- Final gear and output shaft of a micro servo: 0.226 N m at stall, ±60 degrees, 30 N of thumb push.
- Heights from the underside of its ball bearing, 5 x 8 x 2, inner ring to 6.2.
- Driven at 6.2 centres by a pinion of 7 teeth, module 0.4, 25 degrees, shift 0.45, 3.84 over the tips, from -4.9 to -0.3. Reduction 3.29.
- Sensor shaft from below: 1.2, ending at -0.5, its last 2.5 flatted to 0.9, its end chamfered 0.1. At mid-travel the flat faces the stop. It must turn without play and takes the push.
- A gear below reaches -4.85 and needs 0.2 of end float.
- Housing pocket: 10.4 across. A fixed stop, 14 degrees wide, inner radius 4.2, stands opposite the pinion; stop at ±75 degrees.
- The housing's top is at 2.9, with a 5.5 hole.
- Horns: 21 teeth, 4.9 across, 2 mm self-tapping screw.
- 100,000 a year.

Teeth, shaft and spline come out of one acetal moulding, parted at the top of the wheel. The wheel has 23 tooth pitches at module 0.4 and a 4.4 face for the 54 N at stall.

Half of the wheel never meshes, so it is solid, with a notch 164 degrees wide: 150 between stops plus the stop's 14. A ring is cored out from below and leaves a 1.8 web, which limits sinking.

The bearing passes over the spline and sits on a 4.95 journal. Nine small ribs stand 0.1 tight on diameter and are crushed by the inner ring, so the journal needs no fine tolerance. A shoulder 0.25 high keeps the wheel off the outer ring.

The sensor's socket is 0.02 tight on the flat and bottoms on the shaft. There 30 N on 0.59 mm² gives 51 MPa, under the yield of about 65. The spline is 3.1 long, with a 1.6 hole for the horn screw.

The part in build123d (millimetres):

```python
"""Output gear. z = 0 is the underside of the wheel, 4.65 below the underside of the bearing; the pinion is at -y.
DECK_TOP, WHEEL_Z and SPLINE_TOP count from a joint of the housing, 8.1 below the underside of the bearing."""

import math
from collections import namedtuple
from build123d import *

DRAFT = 1
LEAD_IN, INSIDE_R = 0.15, 0.3
GEAR_CENTRES = 6.2
MOTOR_CENTRES = 5.7
STOP_TRAVEL = 150
BOSS_D = 11.9
STOP_R, STOP_ANGLE = 4.2, 14  # the stop is a rib on the wall of the wheel's pocket, below the bearing's seat
DECK_SEAT_DEPTH = 1.7
DECK_T = 0.8
DECK_TOP = DECK_T - DECK_SEAT_DEPTH
THRUST_H = 0.2
Stage = namedtuple("Stage", "module pressure_angle pinion_teeth wheel_teeth shift pinion_d wheel_d centres face tip_clearance")
TIP_CLEARANCE, FIRST_TIP_CLEARANCE = 0.06, 0.08  # the first wheel's wide fillets need the deeper root
STAGES = [
    Stage(0.3, 20, 7, 31, 0.6, 2.94, 9.56, MOTOR_CENTRES, 0.8, FIRST_TIP_CLEARANCE),  # its pinion is hobbed
    Stage(0.25, 25, 10, 40, 0.35, 3.16, 10.16, GEAR_CENTRES, 0.8, TIP_CLEARANCE),
    Stage(0.3, 25, 9, 31, 0.6, 3.56, 9.98, GEAR_CENTRES, 1.8, TIP_CLEARANCE),
    Stage(0.4, 25, 7, 23, 0.45, 3.84, 10.12, GEAR_CENTRES, 4.4, TIP_CLEARANCE),
]
BACKLASH = 0.1  # in modules
GEAR_GAP = 0.25
KEY_PRESS = 0.02
GATES, GATE_R, DIMPLE_D, DIMPLE_DEPTH = 3, 1.6, 1, 0.25  # the scars of the pin gates lie sunk in dimples
FACES = [stage.face for stage in STAGES]
WHEEL_Z = [DECK_TOP + THRUST_H + sum(FACES[:k]) + k * GEAR_GAP for k in range(5)]  # undersides of the four wheels and the bearing
SPLINE_TEETH, SPLINE_D, SPLINE_ROOT_D, SPLINE_L, SPLINE_TOP = 21, 4.9, 4.3, 3.1, 14.4
SPLINE_TOP_D, SPLINE_CHAMFER_ANGLE, SPLINE_CREST_ANGLE, SPLINE_CREST_H = 4.2, 40, 6, 0.07
HORN_HOLE_D = 1.6
HORN_HOLE_DEPTH = 5
SHOULDER_D, OUTPUT_WEB_T, OUTPUT_HUB_D, OUTPUT_RIM_D = 5.7, 1.8, 4.4, 6.6
SOLID_TEETH, STOP_PLAY = 12, 0.1  # the half of the wheel that never meshes is solid, and notched for the stop
BEARING_BORE = 5
BEARING_W = 2
JOURNAL_D, CRUSH_RIBS, CRUSH_RIB_D, CRUSH = 4.95, 9, 0.8, 0.1  # ribs on the journal grip the inner ring, 0.1 tight on diameter
POT_SHAFT_D, POT_SHAFT_L, POT_FLAT, POT_FLAT_L = 1.2, 8.5, 0.9, 2.5
POT_SOCKET_DEPTH = DECK_TOP + POT_SHAFT_L - WHEEL_Z[3]
UP = (Align.CENTER, Align.CENTER, Align.MIN)
DOWN = (Align.CENTER, Align.CENTER, Align.MAX)


def polar(radius, degrees):
    return radius * math.cos(math.radians(degrees)), radius * math.sin(math.radians(degrees))


def level(z, y=0):
    """A level sketch plane with its origin on the centre line."""
    return Plane((0, y, z), (1, 0, 0), (0, 0, 1))


def edges_at(part, z):
    """The edges that lie level at that height."""
    return [e for e in part.edges() if abs((e @ 0).Z - z) + abs((e @ 0.5).Z - z) + abs((e @ 1).Z - z) < 1e-4]


def involute(angle):
    return math.tan(angle) - angle


def fillet_end(root_r, base_r, half_gap):
    """The radius at which a full root fillet runs tangent into the flanks. half_gap is in radians at the base circle, below which a flank is radial."""
    fillet_r = root_r * math.sin(half_gap) / (1 - math.sin(half_gap))
    if fillet_r <= base_r * math.tan(half_gap):
        return fillet_r / math.tan(half_gap)
    for _ in range(20):  # on the involute, the gap widens as the fillet's centre rises
        fillet_r = base_r * (half_gap + involute(math.acos(base_r / (root_r + fillet_r))))
    return math.hypot(base_r, math.sqrt((root_r + fillet_r) ** 2 - base_r ** 2) - fillet_r)


def spur_outline(module, pressure_angle, teeth, shift, tip_r, root_r, backlash, first_tooth):
    """Involute teeth with full root fillets; one tooth points along first_tooth, in degrees."""
    pressure, pitch_r, step = math.radians(pressure_angle), module * teeth / 2, 360 / teeth
    thickness = module * (math.pi / 2 + 2 * shift * math.tan(pressure) - backlash)
    base_r, half_tooth = pitch_r * math.cos(pressure), thickness / (2 * pitch_r) + involute(pressure)
    form_r = fillet_end(root_r, base_r, math.pi / teeth - half_tooth)
    start_r = max(form_r, base_r)
    radii = [start_r + (tip_r - start_r) * (k / 4) ** 1.5 for k in range(5)]
    flank = [(r, math.degrees(half_tooth - involute(math.acos(base_r / r)))) for r in radii]
    foot, tip = flank[0][1], flank[-1][1]
    with BuildSketch() as outline:
        with BuildLine():
            for at in (first_tooth + k * step for k in range(teeth)):
                for side in (-1, 1):
                    Spline(*[polar(r, at + side * half) for r, half in flank])
                    if base_r > form_r:
                        Line(polar(form_r, at + side * foot), polar(base_r, at + side * foot))
                ThreePointArc(polar(tip_r, at - tip), polar(tip_r, at), polar(tip_r, at + tip))
                ThreePointArc(polar(form_r, at + foot), polar(root_r, at + step / 2), polar(form_r, at + step - foot))
        make_face()
    return outline.sketch


def wheel_outline(stage, toward):
    """The wheel takes the backlash, and the shift that the centre distance leaves; a gap faces its pinion."""
    module, pressure_angle, small, teeth, pinion_shift, pinion_d, tip_d, centres, _, clearance = STAGES[stage]
    pressure = math.radians(pressure_angle)
    working = math.acos(module * (small + teeth) / 2 * math.cos(pressure) / centres)
    shift = (involute(working) - involute(pressure)) * (small + teeth) / (2 * math.tan(pressure)) - pinion_shift
    return spur_outline(module, pressure_angle, teeth, shift, tip_d / 2, centres - pinion_d / 2 - clearance, BACKLASH, toward + 180 / teeth)


def sector(inner_r, outer_r, degrees):
    """Part of a ring, centred on +y."""
    with BuildSketch() as ring:
        with BuildLine():
            inner = CenterArc((0, 0), inner_r, 90 - degrees / 2, degrees)
            outer = CenterArc((0, 0), outer_r, 90 - degrees / 2, degrees)
            Line(inner @ 0, outer @ 0)
            Line(inner @ 1, outer @ 1)
        make_face()
    return ring.sketch


def shaft_flat(d, across_flat):
    """The D section of the potentiometer's shaft, and of its socket."""
    with BuildSketch() as outline:
        Circle(d / 2)
        with Locations((0, across_flat - d / 2)):
            Rectangle(2 * d, d, align=(Align.CENTER, Align.MIN), mode=Mode.SUBTRACT)
    return outline.sketch


def crush_ribs(root_z):
    """A ring of round ribs that the bearing's inner ring flattens. Their upper ends are tapered as a lead-in."""
    with BuildPart() as ribs:
        with BuildSketch(level(root_z)):
            with PolarLocations((BEARING_BORE + CRUSH - CRUSH_RIB_D) / 2, CRUSH_RIBS, 90):
                Circle(CRUSH_RIB_D / 2)
        extrude(amount=BEARING_W)
        chamfer(edges_at(ribs, root_z + BEARING_W), LEAD_IN)
    return ribs.part


def gate_dimples():
    """Three dimples in the underside of a moulded gear."""
    with BuildPart() as dimples:
        with PolarLocations(GATE_R, GATES):
            Cone(DIMPLE_D / 2, DIMPLE_D / 2 - DIMPLE_DEPTH / 2, DIMPLE_DEPTH, align=UP)
    return dimples.part


def spline_outline():
    step, crest, shoulder_r = 360 / SPLINE_TEETH, SPLINE_CREST_ANGLE / 2, SPLINE_D / 2 - SPLINE_CREST_H
    with BuildSketch() as outline:
        with BuildLine():
            for at in (90 + k * step for k in range(SPLINE_TEETH)):
                tooth = ThreePointArc(polar(shoulder_r, at - crest), polar(SPLINE_D / 2, at), polar(shoulder_r, at + crest))
                Line(polar(SPLINE_ROOT_D / 2, at - step / 2), tooth @ 0)
                Line(tooth @ 1, polar(SPLINE_ROOT_D / 2, at + step / 2))
        make_face()
    return outline.sketch


face, top = FACES[3], SPLINE_TOP - WHEEL_Z[3]
key_z, socket_r = POT_SOCKET_DEPTH - POT_FLAT_L, POT_SHAFT_D / 2
with BuildPart() as spline:
    with BuildSketch(level(top)):
        add(spline_outline())
    extrude(amount=-SPLINE_L)
    with Locations((0, 0, top)):
        Cone(SPLINE_TOP_D / 2 + top * math.tan(math.radians(SPLINE_CHAMFER_ANGLE)), SPLINE_TOP_D / 2, top, align=DOWN, mode=Mode.INTERSECT)
with BuildPart() as gear:
    with BuildSketch():
        add(wheel_outline(3, -90))
        add(sector(OUTPUT_RIM_D / 2, STAGES[3].wheel_d / 2, SOLID_TEETH * 360 / STAGES[3].wheel_teeth))
        add(sector(STOP_R - STOP_PLAY, BOSS_D / 2, STOP_TRAVEL + STOP_ANGLE), mode=Mode.SUBTRACT)
    extrude(amount=face)
    with BuildSketch():  # cored from below
        Circle(OUTPUT_RIM_D / 2)
        Circle(OUTPUT_HUB_D / 2, mode=Mode.SUBTRACT)
    extrude(amount=face - OUTPUT_WEB_T, taper=3 * DRAFT, mode=Mode.SUBTRACT)
    fillet(edges_at(gear, face - OUTPUT_WEB_T), INSIDE_R)
    add(gate_dimples(), mode=Mode.SUBTRACT)
    with Locations((0, 0, face)):
        Cylinder(SHOULDER_D / 2, GEAR_GAP, align=UP)
        Cylinder(JOURNAL_D / 2, top - SPLINE_L - face, align=UP)
    add(crush_ribs(face + GEAR_GAP))
    add(spline.part)
    with Locations((0, 0, top)):
        Cylinder(HORN_HOLE_D / 2, HORN_HOLE_DEPTH, align=DOWN, mode=Mode.SUBTRACT)
    Cylinder(socket_r, key_z, align=UP, mode=Mode.SUBTRACT)  # the socket is tight on the potentiometer's flat, and bottoms on its shaft
    Cone(socket_r + LEAD_IN, socket_r, LEAD_IN, align=UP, mode=Mode.SUBTRACT)
    with BuildSketch(level(key_z)):
        add(shaft_flat(POT_SHAFT_D - KEY_PRESS, POT_FLAT - KEY_PRESS))
    extrude(amount=POT_FLAT_L, mode=Mode.SUBTRACT)

result = gear.part
```
